First gear of a robot's forearm roll drive. It sits on a servo motor's shaft and reaches into a greased room.

Datum: the motor's flange face, along the shaft.

- Shaft: 19 diameter, collar at 4, end at 40, with a 6 mm key. An M6 end screw with a washer of 28 holds the gear on.
- Mating wheel: 69 straight teeth, module 2, pressure angle 20°, from 22 to 40 along the shaft; centres 100 apart.
- Backlash of the pair: 0.2 mm.
- The gear goes in on the motor, through a bore of 70.
- Torque: 4.8 N m steady, 15 peak, reversing all day; about 3,000 rpm.
- It should last as long as the arm. 300 a year.

Centres of 100 at module 2 make 100 teeth in the pair, so this gear has 31. Its tip diameter is 66, which passes the 70 bore with 2 mm to spare all round.

- The tooth force is 15 / 0.031 = 480 N at peak, which is small. Wear from constant reversing decides the material: 16MnCr5, hobbed and case-hardened.
- The teeth are 20 wide and stand from 21 to 41, 1 mm past the wheel on each side. A small error in height then costs no contact.
- A plain hub of 34, 17 long, bridges the way from the shaft's collar to the teeth. Over the keyway it keeps 4.7 mm of steel.
- At 37 long in all, the gear ends 1 mm beyond the shaft, so the end washer clamps the gear.
- The bore is ground after hardening, so the teeth run true on the shaft.

The part in CadQuery (millimetres):

```python
"""J4 pinion. z = 0 is its end on the shaft's collar, 4 from the motor's flange face; z runs toward the shaft's end."""

from math import acos, cos, degrees, pi, radians, sin, tan
import cadquery as cq

LEAD = 0.8  # lead-in chamfer
BACKLASH = 0.2

# motor shaft
shaft = 19
key = 6

# gear stage
module = 2
pinion = 31
pinion_width = 20
pinion_length = 37
hub = 34


def polar(r, angle):
    return (r * cos(radians(angle)), r * sin(radians(angle)))


def toothed(plane, module, teeth):
    """Involute teeth of 20 degrees, one of them centred on x."""
    pitch = module * teeth / 2
    base, root, tip = pitch * cos(radians(20)), pitch - 1.25 * module, pitch + module
    involute = lambda r: degrees(tan(acos(min(base / r, 1))) - acos(min(base / r, 1)))
    half = lambda r: degrees((pi * module / 2 - BACKLASH / 2) / 2 / pitch) + involute(pitch) - involute(r)
    radii = [root + (tip - root) * k / 5 for k in range(6)]
    outline = plane.moveTo(*polar(root, -half(root)))
    for k in range(teeth):
        at, following = 360 * k / teeth, 360 * (k + 1) / teeth
        outline = (
            outline.spline([polar(r, at - half(r)) for r in radii[1:]], includeCurrent=True)
            .threePointArc(polar(tip, at), polar(tip, at + half(tip)))
            .spline([polar(r, at + half(r)) for r in radii[-2::-1]], includeCurrent=True)
            .lineTo(*polar(root, following - half(root)))
        )
    return outline.close()


hub_length = pinion_length - pinion_width
teeth = toothed(cq.Workplane("XY", origin=(0, 0, hub_length)), module, pinion).extrude(pinion_width)

gear = (
    cq.Workplane("XY")
    .circle(hub / 2)
    .extrude(hub_length)
    .faces("<Z")
    .chamfer(1)
    .union(teeth)
)

# bore, with its lead-in at the collar
gear = (
    gear.faces("<Z")
    .workplane()
    .hole(shaft)
    .faces("<Z")
    .edges(cq.selectors.RadiusNthSelector(0))
    .chamfer(LEAD)
)

# keyway to DIN 6885
reach = shaft / 2 + 2.8  # from the axis
key_slot = cq.Workplane("XY").center(reach / 2, 0).rect(reach, key).extrude(pinion_length)

result = gear.cut(key_slot)
```
